This is the right half of the soft skin round the base of a moving dragon's neck; 20 are needed a year. Take the neck's pitch axis, on the figure's middle plane, as datum. The collar turns ±20° about an upright axis 150 behind it, over a torso skin shaped as a spheroid: centre 150 behind and 120 below, radius 375 level and 480 upright. The neck skin ahead nods ±12° on a hollow ball of radius 413 about the datum. Outside, the collar continues the neck's form, which is 272 in half width about 100 ahead of the datum and 222 about 250 ahead. Inside, the neck's frame needs 115 to each side at the datum and 135 at the front, and, square to a middle line that rises about 31°, 205 up and down at the datum, 204 at 250 along it and 161 at the front. A 10 thick steel plate on the middle plane carries the collar, its nose running forward and up, with the lower edge from (140, -175) to (320, -72) and the upper from (160, -115) to (304, -40). A spike with an 80 x 56 oval root stands at (105, 322), leaning back 63°. It works outdoors in rain.

Two motions meet here, so each end gets its own ball. The rear is hollowed to 383 and 488, 8 mm outside the torso's spheroid. The front is a convex ball of 406, 7 mm inside the neck skin. Both surfaces are centred on their own axes, so only their facets change these gaps in the swing. The facets turn every 9.5° round and 10° up at the rear, and every 10° at the front. Gaps of 3 mm would close to 1.7 and 1.4 mm where corners pass flats. The hide, which isn't drawn, takes 2 mm with 1 mm on each face, and the skins would rub. The wider gaps close to no less than 383 cos 4.74° cos 5° - 375 = 5.2 mm at the rear and 413 cos 5° - 406 = 5.4 mm at the front, so at least 3 mm stays between the hides. The price is a wider seam, and only about 5 of foam between the rear hollow and the underside of the spike.

Foam keeps the skin light for the drive that turns it. It is carved from block on the five-axis mill, since 20 a year don't repay a mould, and gets a silicone hide against rain. The split on the middle plane lets the halves close round a finished frame. Each half has a recess 5 deep for its share of the 10 mm plate, where it is glued, and half of the spike's socket. The inside is cut away for the neck's frame. With a square root, this hollow would cut 3 mm into the lower edge of the spike's socket and open it over a width of 28, so the root would have no bed there. A rib left in the hollow would take room that the frame needs. The socket's lower edge is bevelled instead, over 26 of its 80 and 17 up the spike, and 10 of foam stays between it and the hollow. The spike's designer is asked for the same bevel on the root of this spike.

The model, in CadQuery:

```python
"""Collar right, in the side view: x forward, y up, z toward the right side. The brief's datum, the pitch axis, lies at (2300, 2080)."""

import math
import cadquery as cq


def polar(radius, angle, centre=(0, 0)):
    return (centre[0] + radius * math.cos(math.radians(angle)), centre[1] + radius * math.sin(math.radians(angle)))


def heading(a, b):
    return math.degrees(math.atan2(b[1] - a[1], b[0] - a[0]))


def circle_of(count, diameter, start=0, centre=(0, 0)):
    return [polar(diameter / 2, start + 360 * k / count, centre) for k in range(count)]


YAW_AXIS = (2150, 1840)
PITCH_AXIS = (2300, 2080)
TRUNK = [  # from the tip of the tail to the chin
    (-3580, 785, -3580, 760, 10), (-3560, 815, -3555, 745, 28), (-3490, 840, -3485, 735, 44), (-3195, 880, -3190, 725, 64),
    (-2940, 905, -2925, 735, 74), (-2680, 940, -2660, 755, 82), (-2425, 1005, -2385, 785, 95), (-2100, 1105, -2045, 860, 110),
    (-1775, 1235, -1705, 1000, 120), (-1435, 1400, -1355, 1130, 134), (-1095, 1545, -1015, 1225, 156), (-755, 1685, -690, 1320, 182),
    (-395, 1830, -355, 1370, 214), (-75, 1960, -65, 1390, 250), (205, 2065, 210, 1375, 290), (480, 2120, 480, 1370, 315), (825, 2170, 820, 1410, 335),
    (1080, 2285, 1060, 1455, 360), (1340, 2415, 1305, 1430, 395), (1555, 2485, 1585, 1365, 410), (1785, 2460, 1840, 1390, 400),
    (2025, 2380, 2060, 1485, 350), (2220, 2380, 2280, 1615, 300), (2365, 2415, 2435, 1760, 272), (2520, 2480, 2585, 1955, 222),
    (2670, 2550, 2750, 2110, 182), (2840, 2635, 2915, 2220, 170), (3030, 2720, 3045, 2280, 168), (3245, 2765, 3145, 2280, 168),
    (3430, 2680, 3245, 2240, 166), (3480, 2455, 3345, 2195, 148), (3545, 2350, 3435, 2165, 125), (3650, 2260, 3560, 2105, 106),
    (3760, 2175, 3685, 2055, 92), (3815, 2125, 3760, 2050, 66), (3825, 2090, 3810, 2065, 22),
]
TRUNK_SWELLS = [  # muscles, ribs and creases
    (-1910, 1050, -1060, 1360, 45, 12), (-885, 1420, -30, 1595, 70, 22), (-1740, 1050, -970, 1285, 22, -9), (-800, 1345, 95, 1475, 26, -18),
    (310, 1930, 585, 1915, 120, 42), (1850, 2220, 1950, 1920, 170, 60), (1465, 2000, 1545, 1790, 130, 35), (1925, 1830, 2100, 1890, 100, 30),
    (1725, 2380, 1870, 2330, 80, 55), (1635, 1960, 1845, 1775, 28, -22), (2165, 2220, 2160, 1875, 45, -20), (805, 2000, 790, 1575, 55, -22),
    (970, 1955, 990, 1615, 45, 12), (1125, 2000, 1160, 1615, 45, 14), (1250, 2045, 1305, 1660, 30, -16), (865, 1490, 1330, 1510, 28, -12),
    (1625, 1425, 2050, 1560, 28, -16), (2095, 1615, 2290, 1920, 32, -18), (2315, 2090, 2750, 2470, 48, 24), (2795, 2485, 3095, 2625, 45, 16),
    (2400, 1990, 2700, 2220, 36, -16), (2745, 2240, 3045, 2385, 32, -12), (3305, 2565, 3385, 2420, 75, 20), (3485, 2335, 3755, 2130, 22, 10),
    (3300, 2315, 3670, 2095, 20, -9), (2390, 1930, 2410, 1980, 60, 20),
]
BREAST_X, BREAST_L, BREAST_KEEL = 2020, 155, 1.1  # the breast narrows to a keel
REAR_GAP, FRONT_GAP = 8, -4  # on the radii of the balls; past facets and two hides of 1 mm, 3 mm stays free
DRAFT = 2  # degrees, of the walls of recesses and hatches, which leads them into place
YAW_BALL = (YAW_AXIS[0], 1960, 375, 480)
PITCH_BALL = (*PITCH_AXIS, 410, 410)
NECK_ROOM = [(2300, 2080, 31, 205, 115, 105), (2514, 2209, 31, 204, 125, 115), (2668, 2310, 26, 161, 135, 88), (2765, 2370, 26, 158, 128, 81),
             (3000, 2500, 26, 150, 120, 80)]
NAPE_SPIKE = [(0, 0, 40, 28), (0, 50, 42, 28), (-2, 120, 26, 18), (-6, 180, 9, 7), (-8, 200, 3, 3)]
NAPE_SPIKE_PLACE = (2405, 2402, 63)  # x, height and how far it leans back
ROOT_BEVEL = [(-40, 17), (-14, 0)]  # across the lower edge of the spike's root, x and z; it keeps 10 of foam over the neck's room
WING_ROOT_SWELL = (1500, 2335, 1620, 2350, 65, 62)
YOKE_PLATE = 10
YOKE_ARM = [(2440, 1905), (2620, 2008), (2604, 2040), (2460, 1965)]


def eased(rows, step):
    """Rows at even steps, on curves that pass through the given ones and never overshoot them."""
    gaps = [math.hypot(max(math.dist(a[:2], b[:2]), math.dist(a[2:4], b[2:4])), b[4] - a[4]) for a, b in zip(rows, rows[1:])]
    rates = [[(v - u) / h for u, v in zip(a, b)] for a, b, h in zip(rows, rows[1:], gaps)]
    slopes = [rates[0], *([2 * p * q / (p + q) if p * q > 0 else 0 for p, q in zip(a, b)] for a, b in zip(rates, rates[1:])), rates[-1]]
    run = [sum(gaps[:k]) for k in range(len(rows))]
    count, out = max(round(sum(gaps) / step), 6), []
    for i in range(count + 1):
        at = run[-1] * i / count
        k = min(sum(r <= at for r in run), len(gaps)) - 1
        t, h = (at - run[k]) / gaps[k], gaps[k]
        out.append([(1 + 2 * t) * (1 - t) ** 2 * a + t * (1 - t) ** 2 * h * p + t * t * (3 - 2 * t) * b + t * t * (t - 1) * h * q
                    for a, b, p, q in zip(rows[k], rows[k + 1], slopes[k], slopes[k + 1])])
    return out


def relief(x, y, swells):
    """How far muscles and creases lift the skin at (x, y)."""
    lift = 0
    for x0, y0, x1, y1, radius, height in swells:
        t = min(max(((x - x0) * (x1 - x0) + (y - y0) * (y1 - y0)) / ((x1 - x0) ** 2 + (y1 - y0) ** 2), 0), 1)
        lift += height * math.exp(-((math.hypot(x - x0 - t * (x1 - x0), y - y0 - t * (y1 - y0)) / radius) ** 2) / 2)
    return lift


def arch(row, swells, fullness, knots):
    """Half a cross section, standing on the seam plane z = 0. Fullness at its two edges: 2 is an ellipse, 4 nearly square."""
    x0, y0, x1, y1, width = row
    points = []
    for k in range(knots + 1):
        along, up = math.cos(math.pi * k / knots), math.sin(math.pi * k / knots) * (k < knots)
        power = fullness[along < 0]
        reach = (abs(along) ** power + up**power) ** (-1 / power)
        x, y = (x0 + x1 + (x0 - x1) * along * reach) / 2, (y0 + y1 + (y0 - y1) * along * reach) / 2
        points.append(cq.Vector(x, y, width * up * reach + relief(x, y, swells) * (1 - (1 - up * reach) ** 2)))
    return points


def lofted(sections, flat_back=True):
    """A loft through cross sections. Like a sculptor's scan, its free-form skin is laid in small facets."""
    facets = [sections[0], sections[-1]]
    if flat_back:
        facets.append([s[0] for s in sections] + [s[-1] for s in sections[::-1]])
    for a, b in zip(sections, sections[1:]):
        for k in range(int(flat_back), len(a)):
            p, q, r, s = (a[k - 1], a[k], b[k], b[k - 1]) if (a[k - 1] - b[k]).Length < (a[k] - b[k - 1]).Length else (a[k], b[k], b[k - 1], a[k - 1])
            flat = abs((q - p).cross(r - p).normalized().dot(s - p)) < 1e-9
            facets += [(p, q, r, s)] if flat else [(p, q, r), (p, r, s)]
    faces = [cq.Face.makeFromWires(cq.Wire.makePolygon(facet, close=True)) for facet in facets]
    return cq.Workplane(obj=cq.Solid.makeSolid(cq.Shell.makeShell(faces)))


def across(strand, start=None):
    """The rows of a body from those of a strand; start is its direction at the root."""
    rows = []
    for k, (x, y, depth, width) in enumerate(strand):
        ways = [(cq.Vector(b[:2]) - cq.Vector(a[:2])).normalized() for a, b in zip(strand[max(k - 1, 0):], strand[max(k, 1):k + 2])]
        way = cq.Vector(start) if start and k == 0 else (ways[0] + ways[-1]).normalized()
        rows.append((x - way.y * depth, y + way.x * depth, x + way.y * depth, y - way.x * depth, width))
    return rows


def horn(strand, facets=20):
    """A horn, toe or claw of oval section, which stands on its root at z = 0 and curves along x."""
    ring = [polar(1, 360 * (k + 0.5) / facets) for k in range(facets)]
    return lofted([[cq.Vector((x0 + x1 + (x1 - x0) * u) / 2, width * v, (z0 + z1 + (z1 - z0) * u) / 2) for u, v in ring]
                   for x0, z0, x1, z1, width in eased(across(strand, (0, 1)), 25)], False)


def ball(x, y, radius, axial, about, gap=0):
    """The ball of a seam, turned about the joint's axis: Y stands upright in the side view, Z lies across."""
    rings, (facets, start) = [], (38, 0) if about == "Y" else (36, 5)
    for latitude in range(-85, 90, 10):
        across_axis, along = polar(1, latitude)
        ring = circle_of(facets, 2 * (radius + gap) * across_axis, start)
        along *= axial + gap
        rings.append([cq.Vector(x + u, y + along, v) if about == "Y" else cq.Vector(x + u, y + v, along) for u, v in ring])
    return lofted(rings, False)


def room(rows):
    """The hollow of a skin: straight from hoop to hoop."""
    sections = []
    for x, y, lean, height, width, corner in rows:
        centres = [(u * (width - corner), v * (height - corner)) for u, v in ((1, 1), (-1, 1), (-1, -1), (1, -1))]
        outline = [polar(corner, 90 * k + turn, centre) for k, centre in enumerate(centres) for turn in range(0, 91, 15)]
        sections.append([cq.Vector(*polar(v, lean + 90, (x, y)), u) for u, v in outline])
    return lofted(sections, False)


def slab(plane, angle, length):
    """All that lies between the plane through the workplane's origin and the next, length further in the direction of angle."""
    return plane.transformed(rotate=(0, 0, angle)).box(length, 3000, 1600, centered=(False, True, True))


def trunk(x0, x1, step, knots):
    """The stretch of the trunk whose rows lie between x0 and x1."""
    rows = [row for row in eased(TRUNK, step) if x0 <= (row[0] + row[2]) / 2 <= x1]
    keels = [BREAST_KEEL * math.exp(-(((row[2] - BREAST_X) / BREAST_L) ** 2)) for row in rows]
    return lofted([arch(row, [*TRUNK_SWELLS, WING_ROOT_SWELL], (2.1, 2.3 - keel), knots) for row, keel in zip(rows, keels)])


def make_nape_spike():
    """The lower edge of its root is bevelled."""
    root = cq.Workplane("XZ", origin=(ROOT_BEVEL[1][0], 0, ROOT_BEVEL[1][1]))
    return horn(NAPE_SPIKE).cut(slab(root, heading(*ROOT_BEVEL) - 90, 100))


def pocket(outline, depth, start=-1, draft=DRAFT):
    """A recess with draft, from just under the seam plane to a depth."""
    return (
        cq.Workplane("XY", origin=(0, 0, start))
        .polyline(outline)
        .close()
        .offset2D((depth - start) * math.tan(math.radians(draft)), "intersection")
        .extrude(depth - start, taper=draft)
    )


def make_collar_right():
    x, z, lean = NAPE_SPIKE_PLACE
    socket = (
        make_nape_spike()
        .rotate((0, 0, 0), (0, 1, 0), -lean)
        .translate((x, 0, z))
        .rotate((0, 0, 0), (1, 0, 0), -90)  # into the side view
    )
    collar = (
        trunk(1950, 2900, 45, 20)
        .intersect(ball(*PITCH_BALL, "Z", FRONT_GAP))
        .intersect(slab(cq.Workplane("XY", origin=(*YAW_AXIS, 0)), 0, 1000))
        .cut(socket)
        .cut(ball(*YAW_BALL, "Y", REAR_GAP))
        .cut(room(NECK_ROOM))
        .cut(pocket(YOKE_ARM, YOKE_PLATE / 2))
    )
    return cq.Workplane(obj=max(collar.solids().vals(), key=lambda solid: solid.Volume()))


result = make_collar_right()
```
